A three-jaw scroll chuck on an indexing head has jaws in two parts. This is the lower part for the first guide; it stays in the chuck and carries a replaceable top jaw. Depths are from the chuck's face.

The guide is 30 mm wide, with a rib 5 mm deep on each wall from 5 to 16 mm down. Total play should be 0.04 mm. The scroll's spiral has 8 mm pitch, is 3.8 mm thick, and stands from 28 up to 24.05 mm down, between about 48 and 78 mm radius. We can't grind spirals or their mating teeth.

The top jaw sits 3 mm above the face. It has a 7.94 mm groove lengthwise, 4 mm deep, a 12.66 mm cross tenon 3 mm deep, and two M10 screws 44.45 mm apart about the tenon. The tenon travels from 42 to 86.5 mm radius; at 66.5 mm, one gap of the spiral is at 52.33 mm. Closed, the three jaws meet at 120°.

Grip is estimated at 10 kN per jaw. Coolant and chips; 600 a year.

Since the teeth can't be ground after heat treatment, they must keep the shape they were cut to. I mill the jaw from 42CrMo4 that is already quenched and tempered, then nitride it, which hardens the surface without another quench. The guide faces are then ground to suit their own guide.

Eight teeth, 3.9 mm thick, stand at the spiral's 8 mm pitch and phase. The spiral's radius changes as the jaw travels, so one curve can't match it everywhere. The inner flanks have a radius of 82 mm, flatter than any part of the spiral, and the outer ones 45 mm, rounder than any, so the teeth bear near their middle and never jam at the corners. These curves thin each tooth towards its ends, but leave 3.9 mm where it bears. Fully open, two teeth still engage, with 5,000 N on each. The spiral touches only about 3 mm of a tooth's width, some 2.1 mm from the root. Spreading at 45°, the force reaches about 3 + 2 × 2.1 = 7 mm of the root: 5,000 / (7 × 3.9) = 183 MPa in shear and 5,000 × 2.1 / (7 × 3.9² / 6) = 592 MPa in bending. The steel yields at 650 MPa or more, so the margin is only about 10% on a rough estimate. Before the series, a fully open jaw must be loaded to 10 kN and its teeth measured for lasting bend.

The body is 76 mm long, with a 120 degree nose so that three can meet. Its top has a 7.92 mm tongue, relieved round the screws, and a 12.68 mm cross groove 4 mm deep. These locate the top jaw, so its two screws only hold it down.

The model, in OpenSCAD:

```openscad
// Master jaw A. Z = 0 is the top jaw's seat, 3 mm in front of the chuck's face; X runs outward from the middle of the cross groove.
// GUIDE_RIB, WELL_Z, SCROLL_FLOOR and JAW_Z are heights from the chuck's back, which is 76 mm behind its face.

$fn = 96;
eps = 0.01;

PITCH = 1.5;  // of the M10 jaw screws
GUIDE_W = 30;
GUIDE_NECK = 20;
GUIDE_RIB = [60, 71];
GUIDE_PLAY = 0.04;
HUB_OUT_R = 45;
WELL_R = 82;
WELL_Z = 52;
SCROLL_FLOOR = 48;
LEAD = 8;
THREAD_START = 49;
JAW_AT = 66.5;
JAW_Z = 79;
JAW_SCREWS = 44.45;
JAW_FLAT = 3.5;
TONGUE = 7.94;
TENON = 12.68;
KEY_UP = 3;
KEY_DOWN = 4;
TONGUE_RELIEF = 12;
BASE_L = 76;
BASE_TAIL = 14;
TOOTH_W = 3.9;
JAW_THREAD = 14;

module hole(d, depth) {
    translate([0, 0, -depth]) cylinder(d = d, h = depth + eps);
}

// A blind thread, drilled three pitches deeper.
module tapped(d, pitch, depth) {
    hole(d, depth);
    hole(d - pitch, depth + 3 * pitch);
}

function back(length, width, flat) = length / 2 - (width / 2 - flat) * tan(30);

// A jaw seen from the front: a nose of 120 degrees with a flat tip, and a tail whose flat is twice tail wide.
module jaw_outline(length, width, tail) {
    side = [
        [length / 2, tail],
        [back(length, width, tail), width / 2],
        [-back(length, width, JAW_FLAT), width / 2],
        [-length / 2, JAW_FLAT]
    ];
    polygon(concat(side, [for (i = [3:-1:0]) [side[i][0], -side[i][1]]]));
}

TOOTH_SHIFT = LEAD / 2 / PI;

// Where the teeth of jaw n stand; each jaw's are a third of the lead further out.
function jaw_teeth(n) =
    let (first = THREAD_START + LEAD * (n / 3 + 5 / 12) - JAW_AT)
    [for (k = [-3:8]) let (x = first + k * LEAD)
        if (x > -28 && x < BASE_L / 2 - TOOTH_W / 2) x];

// Flatter than the spiral inside, rounder outside.
module tooth() {
    intersection() {
        difference() {
            square([LEAD, GUIDE_W + 1], center = true);
            translate([-TOOTH_W / 2 - WELL_R, TOOTH_SHIFT]) circle(WELL_R, $fn = 360);
        }
        translate([TOOTH_W / 2 - HUB_OUT_R, TOOTH_SHIFT]) circle(HUB_OUT_R, $fn = 360);
    }
}

module tongue() {
    difference() {
        square([BASE_L + 4, TONGUE - 0.02], center = true);
        for (x = [-1, 1] * JAW_SCREWS / 2)
            translate([x, 0]) square([TONGUE_RELIEF, GUIDE_W], center = true);
    }
}

n = 0;

// Each is ground to suit its own guide.
under = WELL_Z + 0.2 - JAW_Z;
bottom = SCROLL_FLOOR + 0.2 - JAW_Z;

difference() {
    translate([0, 0, bottom])
        linear_extrude(KEY_UP - bottom)
            jaw_outline(BASE_L, GUIDE_W - GUIDE_PLAY, BASE_TAIL);

    // gaps between the scroll teeth
    translate([0, 0, under - LEAD])
        linear_extrude(LEAD)
            difference() {
                square([BASE_L + 2, GUIDE_W + 2], center = true);
                for (x = jaw_teeth(n)) translate([x, 0]) tooth();
            }

    // grooves for the guide's ribs
    for (y = [-1, 1] * GUIDE_W / 2)
        translate([0, y, (GUIDE_RIB[0] + GUIDE_RIB[1]) / 2 - JAW_Z])
            cube([BASE_L + 2, GUIDE_W - GUIDE_NECK + 0.6, GUIDE_RIB[1] - GUIDE_RIB[0] + GUIDE_PLAY], center = true);

    // top face around the tongue
    linear_extrude(KEY_UP + 1)
        difference() {
            square([BASE_L + 2, GUIDE_W + 2], center = true);
            tongue();
        }

    // cross slot for the tenon
    cube([TENON, GUIDE_W, 2 * KEY_DOWN], center = true);

    for (x = [-1, 1] * JAW_SCREWS / 2)
        translate([x, 0, 0]) tapped(10, PITCH, JAW_THREAD);
}
```
